The output of a small spacecraft actuator turns on two thin-section bearings of 440C stainless steel (bore 41.275 mm, outer rings 45.6 inside, each 3.97 wide), and this fixed part carries their inner rings. Heights count from the floor of its socket in the housing, 48.8 mm across and 3.8 deep: six M3 screws on a 44 mm circle reach 4 mm up, with a 2.5 mm dowel 15 degrees from one of them, 2 mm up; the bearings lie from 9.1 to 17.04, and a nut of 41 x 0.5 thread, 2.2 thick, holds them. A 35.5 mm gear cup turns through the middle. A turning ring of 44 mm bore lies from 7.5 to 8.7, with 3 mm screw heads on a 52 mm circle down to 5.9, and grease must not escape past it. The load is 50 N at height 26.5, at -30 to +60 °C; 60 are needed a year.

The bearings must stay tight from -30 to +60 °C, so the spigot is titanium, which grows nearly as the bearings' 440C does. The journal is ground to 41.281 mm, 0.006 over the bearings' bore; at +60 °C the steel has outgrown the titanium by just under 0.003, and about half of the fit is left. Seat, foot, bore and thread are turned in one chucking, so they run true to each other.

The shoulder is 43.2 mm across and touches the inner ring only. The same diameter leaves a gap of 0.4 mm inside the turning ring, which serves as a labyrinth for the grease. The gap alone does not stop oil that creeps along the metal, so both its faces get a fluorocarbon barrier film.

The foot is 48.79 mm across, a close pilot in the socket, and 6.9 thick. Its M3 threads are 4.9 deep and drilled flat-bottomed to 5.9, which leaves a 1 mm floor, and about 0.5 mm beside the chamfer. A 1.4 mm chamfer on its upper edge gives the passing screw heads about 0.4 mm of room; a square edge would leave 0.1.

The 38 mm bore clears the cup by 1.25 mm. The tube's thinnest wall, 1.15 mm, is at the thread's run-out, where it carries only the nut's pull.

CAD program (FreeCAD, mm):

```python
"""Bearing spigot."""

import math
import FreeCAD as App
import Part
from FreeCAD import Vector

INCH = 25.4
EDGE = 0.3  # lead-in chamfer of bores, pilots and shaft ends
PILOT_PLAY = 0.01  # clearance of the pilots that keep the gears concentric (H6/h5)
SEAT = 0.006
M3 = (3, 0.5, 2.5, 3.4)
RELIEF_W = 0.9
RELIEF_DEPTH = 0.35
PIN_HOLE = 2.55
CABLE_ANGLE = 63  # the foot's screw and dowel holes are clocked from this angle
FOOT_D = 48.8
FOOT_DEPTH = 3
STACK_SCREWS, STACK_PCD, STACK_PIN_ANGLE = 6, 44, 15  # the foot's screws, their circle, and the dowel's angle from CABLE_ANGLE
STACK_STEP = 360 / STACK_SCREWS
Z_FACE = 23.5
DRUM_L = 17.8
MAIN_BEARING = (1.625 * INCH, 1.875 * INCH, 5 / 32 * INCH)  # thin-section angular contact pair
MAIN_BORE, MAIN_OD, MAIN_W = MAIN_BEARING
MAIN_INNER_LAND = 43.2
RETAINER_PILOT_H = 0.4
FOOT_T, FOOT_CHAMFER, FOOT_TAP_DEPTH, FOOT_PIN_DEPTH = 6.9, 1.4, 4.9, 2.5  # the chamfer clears the turning ring's screw heads
MAIN_THREAD_D = 41
MAIN_NUT_T = 2.2
SPLINE_PILOT_D = 38
Z_DRUM = Z_FACE - DRUM_L
Z_MAIN_BEARING = Z_DRUM + RETAINER_PILOT_H
Z_MAIN_NUT = Z_MAIN_BEARING + 2 * MAIN_W
SPIGOT_SHOULDER, SPIGOT_THREAD = Z_MAIN_BEARING + FOOT_DEPTH, Z_MAIN_NUT + FOOT_DEPTH
SPIGOT_L, SPIGOT_RELIEF = SPIGOT_THREAD + MAIN_NUT_T, SPIGOT_THREAD - RELIEF_W
SPIGOT = (
    [(FOOT_D - PILOT_PLAY, 0, EDGE), (FOOT_D - PILOT_PLAY, FOOT_T, FOOT_CHAMFER), (MAIN_INNER_LAND, FOOT_T), (MAIN_INNER_LAND, SPIGOT_SHOULDER),
     (MAIN_BORE + SEAT, SPIGOT_SHOULDER), (MAIN_BORE + SEAT, SPIGOT_RELIEF - EDGE), (MAIN_THREAD_D, SPIGOT_RELIEF), (MAIN_THREAD_D, SPIGOT_L, EDGE)],
    [(SPLINE_PILOT_D, 0, EDGE), (SPLINE_PILOT_D, SPIGOT_L, EDGE)],
)


def polar(radius, angle):
    return radius * math.cos(math.radians(angle)), radius * math.sin(math.radians(angle))


def bolt_circle(pcd, count, first=0):
    return [polar(pcd / 2, first + k * 360 / count) for k in range(count)]


WEB_HOLES = bolt_circle(STACK_PCD, STACK_SCREWS, CABLE_ANGLE + STACK_STEP / 2)
WEB_PIN = polar(STACK_PCD / 2, CABLE_ANGLE + STACK_PIN_ANGLE)


def chamfered(contour):
    """The outside and the inside of a turned contour as (diameter, z), with their chamfers worked in."""
    outside, inside = contour
    loop = outside + inside[::-1]
    corners = []
    for before, (d, z, *chamfer), after in zip(loop[-1:] + loop, loop, loop[1:] + loop):
        ways = [Vector((other[0] - d) / 2, other[1] - z, 0).normalize() * chamfer[0] for other in (before, after) if chamfer]
        corners.append([(d + 2 * way.x, z + way.y) for way in ways] or [(d, z)])
    return sum(corners[: len(outside)], []), sum(corners[len(outside) :], [])[::-1]


def half_section(contour):
    outside, inside = chamfered(contour)
    points = [Vector(d / 2, 0, z) for d, z in outside + inside[::-1]]
    return Part.Face(Part.makePolygon(points + points[:1]))


def ring_section(bore, outside, z0, z1):
    return half_section(([(outside, z0), (outside, z1)], [(bore, z0), (bore, z1)]))


def drill_depth(thread, tap_depth):
    """A blind tapped hole is drilled two pitches deeper than its thread."""
    return round(tap_depth + 2 * thread[1], 1)


def thread_relief(diameter, z):
    return ring_section(diameter - 2 * RELIEF_DEPTH, diameter + 1, z, z + RELIEF_W)


def revolved(section):
    return section.revolve(Vector(0, 0, 0), Vector(0, 0, 1), 360)


part = revolved(half_section(SPIGOT))
part = part.cut(revolved(thread_relief(MAIN_THREAD_D, SPIGOT_RELIEF)))
for x, y in WEB_HOLES:
    part = part.cut(Part.makeCylinder(M3[0] / 2, FOOT_TAP_DEPTH, Vector(x, y, 0)))
    part = part.cut(Part.makeCylinder(M3[2] / 2, drill_depth(M3, FOOT_TAP_DEPTH), Vector(x, y, 0)))
part = part.cut(Part.makeCylinder(PIN_HOLE / 2, FOOT_PIN_DEPTH, Vector(*WEB_PIN, 0)))

result = part
Part.show(result)
```
